- Front half of a current transformer's case, for indoor switchboards; flame retardant; 5,000 a year.
- Datum: seam y 0 (outward positive), mid-width x 0, sole z 0; mm.
- Coil: Ø76.8, axis along y at z 50, end at y 23. A 5 mm foam ring behind it is squeezed 30%.
- Line bar 35×4, top z 55, from y 24 to 69. Takes 12 Nm and 80 N outward; pinned from above by an M3.5×20 screw at y 38.
- Two terminals on the seam, x ±16: 8 square, top z 107.6, neck Ø6.4 at z 100.3–102.3.
- Rear half: lips x 40–41.2, 2 high, z 23–91; screws 2.9×13 at x ±38, z 16 and 98.3.
- 35 mm rail: face z 4, front edge y 17.4. Press it rearward; allow 1.5 travel.
- Foot tongues 9.7×2.7×11.5 at x ±35, z 9.5.
- Cover: M3 nut at z 100; snap windows x ±25.7, z 106.4.

The shell must locate a coil, hold a bar against a spanner and spring onto a rail. Injection moulding in flame-retardant polycarbonate does all three in one piece. Walls are 2.5 mm with 0.5° of draft, and the inner wall lies at y 26.5, which leaves the foam its 3.5 mm.

Ribbed saddles give the coil 0.5 mm of play. Guides along the bar's edges take the torque, and a 2.5 mm bridge on the bar takes the pin's shear. The pin's well needs a side core. Half pockets and half notches on the seam trap the terminals.

Two leaves, 20.5 long and 3 high, press on the rail. They taper from 4.8 at the root to 2.1 mm, which evens out the bending stress. Their noses stand 0.5 mm inside the rail's edge for preload, and a rigid slot end stops the rail after 1.5 mm. Slots of 1 mm free them. They open into channels under a closed floor, so they don't lead to the coil.

The model, in FreeCAD:

```python
"""Front shell."""

from math import acos, asin, cos, degrees, radians, sin, tan

import FreeCAD as App
import Part
from FreeCAD import Vector

WIDTH, HEIGHT, DEPTH, CORNER = 85, 103, 29, 5
WALL, SOLE, RIB, DRAFT, PLAY = 2.5, 3, 1.6, 0.5, 0.1
ROOM = DEPTH - WALL
EDGE = 0.5
BLEND = 0.6  # inside corners
NOTCH_W, NOTCH_H = 19, 6.8
FLOOR = NOTCH_H + WALL
SOCKET_W, SOCKET_H, SOCKET_X, SOCKET_Z = 10, 3, 35, 9.5
SOCKET_DEPTH = 12
LIP_T, LIP_H, LIP_L, LIP_Z = 1.2, 2, 68, 57
WELL_D, WELL_X = 6.2, 38
WELLS = [(x, z) for z in (16, 98.3) for x in (-WELL_X, WELL_X)]
PILLAR_D = 8.6
GRIP = 3
CLEAR_D = 3.2
BOSS_Z, BOSS_END, BOSS_EDGE = 55.5, 46, 0.8
BOSS_ROOT, BOSS_TIP = (50, 35, 5), (40, 25, 3.5)  # width, height, corner radius
BAR_W = 35
BAR_T = 4
BAR_TOP = 55
BAR_END = 69
BAR_PLAY = 0.3
BAR_L, GUIDE_W, GUIDE_T, RIB_SPAN, BAR_LEAD_IN = 45, 6.5, 4.3, 7.5, 0.8
LOCK_Y = 38
LOCK_SEAT = 68.8
LOCK_HEAD_D = 7
LOCK_D = 3.5
SEAT_T = 2
DECK_W, DECK_DEPTH, DECK_TOP, DECK_CORNER = 50, 20.5, 104.3, 2
FIN_X, FIN_T, FIN_DEPTH, FIN_TOP, FIN_CORNER = 8, 1.6, 17, 110, 1.5
EYE_D, EYE_HOLE, EYE_NECK, EYE_T, EYE_Y, EYE_Z = 4.6, 2.4, 3.6, 1.5, 13.5, 107.3
LUG_X, LUG_Z, LUG_L, LUG_T, LUG_DEPTH, LUG_SLANT = 25, 106.2, 3.2, 2.4, 2, 50
POST_X = 16
POST_W = 8
POST_TOP = 107.6
POST_HEAD = 5.3
NECK_D = 6.4
NECK_L = 2
CHEEK_T, CHEEK_Z = 2, 96
NUT_W, NUT_H, NUT_Z, NUT_DEPTH = 5.5, 2.4, 100, 3.3  # for the cover's ISO 4032 M3 nut
RAIL_W = 35
RAIL_FLOOR, RAIL_WALL, TRAVEL, PRELOAD = 4, 17.6, 1.5, 0.5
RAIL_EDGE = RAIL_W - RAIL_WALL
FRONT_HOOK = (16, RAIL_EDGE + TRAVEL, 1.1, 12, 0.5)
LEAF_ROOT, LEAF_L, LEAF_H, LEAF_GAP = 35.5, 20.5, 3, 1
LEAF_Z = 4  # raised so that the sole under the slot fills
LEAF_T, LEAF_TIP_T, ROOT_BLEND, NOSE_W, NOSE_BLEND, NOSE_ROOM = 4.8, 2.1, 5, 2, 2, 2.5
COIL_Z, CRADLE, CRADLE_L, CRADLE_PLAY = 50, 20, 16, 0.5
WRAP = (20.2, 76.8, 46, 7.7)
COLLAR_HOLE = 3.4


def inset(length, draft=DRAFT):
    """How far a drafted face moves in over a length."""
    return length * tan(radians(draft))


def block(x, width, low, high, start, end, draft=DRAFT):
    """A drafted block between two heights, from one depth below the seam to another."""
    d = inset(abs(end - start), draft)
    first = (x - width / 2, x + width / 2, low, high)
    last = (x - width / 2 + d, x + width / 2 - d, low + d, high - d)
    outer, inner = (first, last) if start > end else (last, first)
    return Part.makeWedge(outer[0], -max(start, end), outer[2], inner[2], inner[0],
                          outer[1], -min(start, end), outer[3], inner[3], inner[1])


def pair(x, *sizes):
    """Two blocks, at -x and x."""
    return [block(-x, *sizes), block(x, *sizes)]


def peg(x, z, radius, start, end, draft=DRAFT):
    """A drafted round peg from one depth below the seam to another."""
    length = abs(end - start)
    return Part.makeCone(radius, radius - inset(length, draft), length,
                         Vector(x, -start, z), Vector(0, start - end, 0))


def closed_wire(spans):
    """Join corner points and arcs (start, middle, end) with straight lines."""
    edges = []
    for span, following in zip(spans, spans[1:] + spans[:1]):
        if len(span) == 3:
            edges.append(Part.Arc(*span).toShape())
        if span[-1].distanceToPoint(following[0]) > 1e-6:
            edges.append(Part.makeLine(span[-1], following[0]))
    return Part.Wire(edges)


def rounded_polygon(points, radii):
    """A closed polygon with a radius for each corner."""
    spans = []
    for i, (point, radius) in enumerate(zip(points, radii)):
        if not radius:
            spans.append([point])
            continue
        back = (points[i - 1] - point).normalize()
        ahead = (points[(i + 1) % len(points)] - point).normalize()
        half_angle = back.getAngle(ahead) / 2
        reach = radius / tan(half_angle)
        middle = (back + ahead).normalize() * (radius / sin(half_angle) - radius)
        spans.append([point + back * reach, point + middle, point + ahead * reach])
    return closed_wire(spans)


def rounded_rectangle(x, z, width, height, radius, depth):
    """A centred rounded rectangle at a depth from the seam."""
    w, h = width / 2, height / 2
    points = [Vector(x + i * w, -depth, z + j * h) for i, j in ((-1, -1), (1, -1), (1, 1), (-1, 1))]
    return rounded_polygon(points, [radius] * 4)


def edges_at(shape, depth):
    """The edges that lie at a depth from the seam."""
    return [e for e in shape.Edges if all(abs(v.Y + depth) < 0.001 for v in e.Vertexes)]


def along_x(edges):
    return [e for e in edges if e.BoundBox.XLength > e.BoundBox.ZLength]


def along_z(edges):
    return [e for e in edges if e.BoundBox.ZLength > e.BoundBox.XLength]


def shell_body():
    """One half of the case as a solid: box, boss and deck."""
    d = inset(DEPTH)
    body = Part.makeLoft([
        rounded_rectangle(0, HEIGHT / 2, WIDTH, HEIGHT, CORNER, 0),
        rounded_rectangle(0, HEIGHT / 2, WIDTH - 2 * d, HEIGHT - 2 * d, CORNER - d, DEPTH),
    ], True, True)
    body = body.makeFillet(EDGE, edges_at(body, DEPTH))
    boss = Part.makeLoft([rounded_rectangle(0, BOSS_Z, *section, depth)
                          for depth, section in ((DEPTH, BOSS_ROOT), (BOSS_END, BOSS_TIP))], True, True)
    body = body.fuse(boss)
    foot = [e for e in edges_at(body, DEPTH)
            if abs(e.CenterOfMass.x) < BOSS_ROOT[0] / 2 + EDGE
            and abs(e.CenterOfMass.z - BOSS_Z) < BOSS_ROOT[1] / 2 + EDGE]
    body = body.makeFillet(BOSS_EDGE, edges_at(body, BOSS_END) + foot)
    body = body.cut(block(0, NOTCH_W, -NOTCH_H, NOTCH_H, DEPTH, 0))
    deck = block(0, DECK_W, HEIGHT - WALL, DECK_TOP, 0, DECK_DEPTH)
    deck = deck.makeFillet(DECK_CORNER, along_z(edges_at(deck, DECK_DEPTH)))
    return body.fuse(deck)


def coil_outline(depth):
    """The outline of the box's hollow round its corner pillars, at a depth from the seam."""
    blend, pillar = 2 * BLEND - inset(depth), PILLAR_D / 2 + inset(depth)
    # Centres of the blends
    x, low, high = WIDTH / 2 - WALL - 2 * BLEND, FLOOR + 2 * BLEND, HEIGHT - WALL - 2 * BLEND
    well_low, well_high = WELLS[0][1], WELLS[-1][1]
    reach = PILLAR_D / 2 + 2 * BLEND
    side = degrees(acos((x - WELL_X) / reach))
    top = degrees(asin((high - well_high) / reach))
    rise = reach * sin(radians(side))
    # x, z, radius, first and last angle
    right = [
        (x, low, blend, -90, 0),
        (x, well_low - rise, blend, 0, 180 - side),
        (WELL_X, well_low, pillar, -side, side - 360),
        (x, well_low + rise, blend, side - 180, 0),
        (x, well_high - rise, blend, 0, 180 - side),
        (WELL_X, well_high, pillar, -side, -180 - top),
        (WELL_X - reach * cos(radians(top)), high, blend, -top, 90),
    ]
    left = [(-cx, cz, r, 180 - last, 180 - first) for cx, cz, r, first, last in reversed(right)]
    return closed_wire([
        [Vector(cx + r * cos(radians(a)), -depth, cz + r * sin(radians(a)))
         for a in (first, (first + last) / 2, last)]
        for cx, cz, r, first, last in right + left])


def coil_room():
    """The hollow of the box, less its corner pillars, and the channels under its floor."""
    d = inset(ROOM)
    rooms = [Part.makeLoft([coil_outline(0), coil_outline(ROOM)], True, True)]
    inner, outer = NOTCH_W / 2 + WALL, WIDTH / 2 - WALL
    w, h = outer - inner, NOTCH_H - SOLE
    for x in (-(inner + outer) / 2, (inner + outer) / 2):
        z = (SOLE + NOTCH_H) / 2
        rooms.append(Part.makeLoft([
            rounded_rectangle(x, z, w, h, 2 * BLEND, 0),
            rounded_rectangle(x, z, w - 2 * d, h - 2 * d, 2 * BLEND - d, ROOM),
        ], True, True))
    return [room.makeFillet(BLEND, edges_at(room, ROOM)) for room in rooms]


def case_room():
    """The hollows of box and boss, less what holds the bar and its screw."""
    bottom = BOSS_END - WALL
    room = Part.makeLoft([
        rounded_rectangle(0, BOSS_Z, w - 1.5 * WALL, h - 1.5 * WALL, r - WALL, depth)
        for depth, (w, h, r) in ((ROOM, BOSS_ROOT), (bottom, BOSS_TIP))], True, True)
    room = room.fuse(coil_room())
    # Ribs over and under the bar, with lead-ins
    end = bottom - (BOSS_END - DEPTH - EDGE)
    ribs = pair(RIB_SPAN / 2, RIB, BAR_TOP, HEIGHT, bottom, end)
    ribs += pair(RIB_SPAN / 2, RIB, 0, BAR_TOP - BAR_T - BAR_PLAY, bottom, end)
    ribs = [rib.makeChamfer(2 * BAR_LEAD_IN, along_x(edges_at(rib, end))) for rib in ribs]
    room = room.cut(ribs)
    # Guides along the bar's edges inside the case take side forces and the spanner's torque
    end = BAR_END - BAR_L
    middle = BAR_TOP - BAR_T / 2
    guides = pair((BAR_W + BAR_PLAY + GUIDE_W) / 2, GUIDE_W, middle - GUIDE_T / 2, middle + GUIDE_T / 2,
                  bottom, end)
    guides = [guide.makeChamfer(BAR_LEAD_IN, along_z(edges_at(guide, end))) for guide in guides]
    room = room.cut(guides)
    # Seat for the screw's head, and a bridge on the bar, so that a pull loads the screw in shear
    end = LOCK_Y - LOCK_HEAD_D / 2 - RIB
    return room.cut([
        block(0, LOCK_HEAD_D + 2 * RIB, LOCK_SEAT - SEAT_T, HEIGHT, bottom, end),
        block(0, RIB_SPAN, BAR_TOP, BAR_TOP + WALL, bottom, end),
    ])


def shell(well_floor, screw_hole, hook):
    """What both halves share; the seam is y = 0 and the outside lies toward -y."""
    head_foot = POST_TOP - POST_HEAD
    part = shell_body().cut(case_room())
    # Four ribbed saddles cradle the coil
    end = ROOM - CRADLE_L
    radius = WRAP[1] / 2 + CRADLE_PLAY
    gap = CRADLE - RIB / 2
    saddles = peg(0, COIL_Z, radius + RIB, ROOM, end)
    saddles = saddles.cut([
        block(0, WIDTH, COIL_Z - gap, COIL_Z + gap, ROOM, end, -DRAFT),
        block(0, 2 * gap, COIL_Z - WIDTH / 2, COIL_Z + WIDTH / 2, ROOM, end, -DRAFT),
    ])
    ribs = [block(0, WIDTH - WALL, z - RIB / 2, z + RIB / 2, ROOM, end)
            for z in (COIL_Z - CRADLE, COIL_Z + CRADLE)]
    ribs += pair(CRADLE, RIB, FLOOR - WALL / 2, COIL_Z, ROOM, end)
    saddles = saddles.fuse(ribs).cut(peg(0, COIL_Z, radius, ROOM, end, -DRAFT))
    part = part.fuse(saddles)
    # Blind sockets for push-in feet
    part = part.fuse(pair(SOCKET_X, SOCKET_W + 2 * RIB, FLOOR - WALL / 2, SOCKET_Z + SOCKET_H / 2 + WALL,
                          ROOM, ROOM - SOCKET_DEPTH))
    part = part.cut(pair(SOCKET_X, SOCKET_W, SOCKET_Z - SOCKET_H / 2, SOCKET_Z + SOCKET_H / 2,
                         DEPTH, DEPTH - SOCKET_DEPTH))
    # Screw wells
    part = part.cut([peg(x, z, WELL_D / 2, DEPTH, well_floor) for x, z in WELLS])
    part = part.cut([peg(x, z, screw_hole / 2, 0, well_floor) for x, z in WELLS])
    # Slot for the bar and sunk hole for its screw
    part = part.cut(block(0, BAR_W + BAR_PLAY, BAR_TOP - BAR_T - BAR_PLAY, BAR_TOP + BAR_PLAY,
                          BOSS_END, BOSS_END - WALL, 0))
    part = part.cut([
        Part.makeCylinder(LOCK_D / 2 + 2 * PLAY, LOCK_HEAD_D + LOCK_SEAT - BAR_TOP, Vector(0, -LOCK_Y, BAR_TOP)),
        Part.makeCylinder(LOCK_HEAD_D / 2 + 2 * PLAY, LOCK_HEAD_D, Vector(0, -LOCK_Y, LOCK_SEAT)),
    ])
    # Cheeks that keep the terminals from turning, and a cored pocket for the cover's nut
    cheeks = [block(0, NUT_W + 2 * RIB, CHEEK_Z, HEIGHT - WALL / 2, 0, ROOM + EDGE, -DRAFT)]
    offset = (POST_W + 2 * PLAY + CHEEK_T) / 2
    for x in (POST_X - offset, POST_X + offset):
        cheeks += pair(x, CHEEK_T, CHEEK_Z, HEIGHT - WALL / 2, 0, ROOM + EDGE, -DRAFT)
    part = part.fuse(cheeks)
    part = part.cut(block(0, NUT_W + 2 * PLAY, NUT_Z, NUT_Z + NUT_H + 2 * PLAY, 0, NUT_DEPTH))
    part = part.cut(block(0, COLLAR_HOLE + 2 * PLAY, CHEEK_Z + RIB, HEIGHT - WALL, 0, ROOM))
    part = part.cut(Part.makeCylinder(COLLAR_HOLE / 2, WALL, Vector(0, 0, DECK_TOP - WALL)))
    # Square pockets and notches that trap the terminals' heads and necks
    side = POST_W + 2 * PLAY
    for x in (-POST_X, POST_X):
        part = part.cut(Part.makeBox(side, side, POST_HEAD, Vector(x - side / 2, -side / 2, head_foot)))
        part = part.cut(Part.makeCylinder(NECK_D / 2 + 2 * PLAY, NECK_L, Vector(x, 0, head_foot - NECK_L)))
    # Fins between the terminals
    fins = []
    for fin in pair(FIN_X, FIN_T, HEIGHT, FIN_TOP, 0, FIN_DEPTH):
        top = [e for e in along_x(edges_at(fin, FIN_DEPTH)) if e.CenterOfMass.z > DECK_TOP]
        fins.append(fin.makeFillet(FIN_CORNER, top))
    part = part.fuse(fins)
    # Slanted lugs on which the cover snaps
    slant = radians(LUG_SLANT)
    along, across = Vector(cos(slant), 0, sin(slant)), Vector(-sin(slant), 0, cos(slant)) * (LUG_T / 2)
    upper = Vector(LUG_X, 0, LUG_Z)
    lower = upper - along * LUG_L
    cap = along * (LUG_T / 2)
    outline = closed_wire([[upper + across, upper + cap, upper - across],
                           [lower - across, lower - cap, lower + across]])
    lug = Part.Face(outline).extrude(Vector(0, -LUG_DEPTH, 0))
    part = part.fuse([lug, lug.mirror(Vector(0, 0, 0), Vector(1, 0, 0))])
    # Eyelet for the sealing wire
    centre, outward = Vector(0, -EYE_Y, EYE_Z), Vector(0, -1, 0)
    eyelet = block(0, EYE_NECK, HEIGHT, EYE_Z, EYE_Y, EYE_Y + EYE_T, 0)
    eyelet = eyelet.fuse(Part.makeCylinder(EYE_D / 2, EYE_T, centre, outward))
    eyelet = eyelet.cut(Part.makeCylinder(EYE_HOLE / 2, EYE_T, centre, outward))
    part = part.fuse(eyelet)
    # Half of the rail recess, with a hook, its flared slot and its lead-in
    tip, slot_end, slot, flare, lead_in = hook
    corners = [(0, 0), (0, RAIL_FLOOR + slot_end * tan(radians(DRAFT))), (-slot_end, RAIL_FLOOR),
               (-slot_end, RAIL_FLOOR - slot), (-tip, RAIL_FLOOR - slot - (slot_end - tip) * tan(radians(flare))),
               (-tip, lead_in), (-tip - lead_in, 0)]
    recess = Part.makePolygon([Vector(-WIDTH, y, z) for y, z in corners + corners[:1]])
    return part.cut(Part.Face(recess).extrude(Vector(2 * WIDTH, 0, 0)))


def leaf_spring():
    """A tapered leaf whose nose the rail's edge pushes outward; it drives the rear hook home and keeps it there."""
    tip, root, nose = LEAF_ROOT - LEAF_L, LEAF_ROOT + 3 * PLAY, RAIL_EDGE - PRELOAD
    leaf = block((tip + root) / 2, root - tip, LEAF_Z - LEAF_H / 2, LEAF_Z + LEAF_H / 2, DEPTH, nose)
    corners = [
        (tip, -DEPTH, 0),
        (root, -DEPTH, 0),
        (root, -RAIL_EDGE - TRAVEL - EDGE, 0),
        (LEAF_ROOT, LEAF_T - DEPTH, ROOT_BLEND),
        (tip + NOSE_W, LEAF_TIP_T - DEPTH, NOSE_BLEND),
        (tip + NOSE_W - 2 * PLAY, -nose, BLEND),
        (tip, -nose, BLEND),
    ]
    plan = rounded_polygon([Vector(x, y, 0) for x, y, r in corners], [r for x, y, r in corners])
    return leaf.common(Part.Face(plan).extrude(Vector(0, 0, NOTCH_H)))


part, spring = shell(GRIP, CLEAR_D, FRONT_HOOK), leaf_spring()
# Blocks that root the leaves and back the hooks
part = part.fuse(pair(LEAF_ROOT - LEAF_L / 2 - LEAF_GAP, LEAF_L + 2 * (LEAF_GAP + WALL),
                      SOLE - EDGE, NOTCH_H + EDGE, ROOM, RAIL_EDGE + TRAVEL))
# Two leaf springs, each in a window that leaves a U-slot round it, and room for the nose to swing
part = part.cut(pair(LEAF_ROOT - (LEAF_L + LEAF_GAP) / 2, LEAF_L + LEAF_GAP,
                     LEAF_Z - LEAF_H / 2 - LEAF_GAP, LEAF_Z + LEAF_H / 2 + LEAF_GAP, DEPTH, 0, -DRAFT))
part = part.cut(pair(LEAF_ROOT - LEAF_L - NOSE_ROOM / 2, NOSE_ROOM,
                     LEAF_Z - (LEAF_H + LEAF_GAP) / 2, LEAF_Z + (LEAF_H + LEAF_GAP) / 2,
                     ROOM, RAIL_EDGE - 2 * TRAVEL, -DRAFT))
part = part.fuse([spring, spring.mirror(Vector(0, 0, 0), Vector(1, 0, 0))])
# Rebates for the lips
part = part.cut(pair(WIDTH / 2 - WALL, 2 * (LIP_T + PLAY), LIP_Z - LIP_L / 2 - 2 * PLAY,
                     LIP_Z + LIP_L / 2 + 2 * PLAY, 0, LIP_H + 2 * PLAY, 0))

result = part.removeSplitter()
Part.show(result)
```
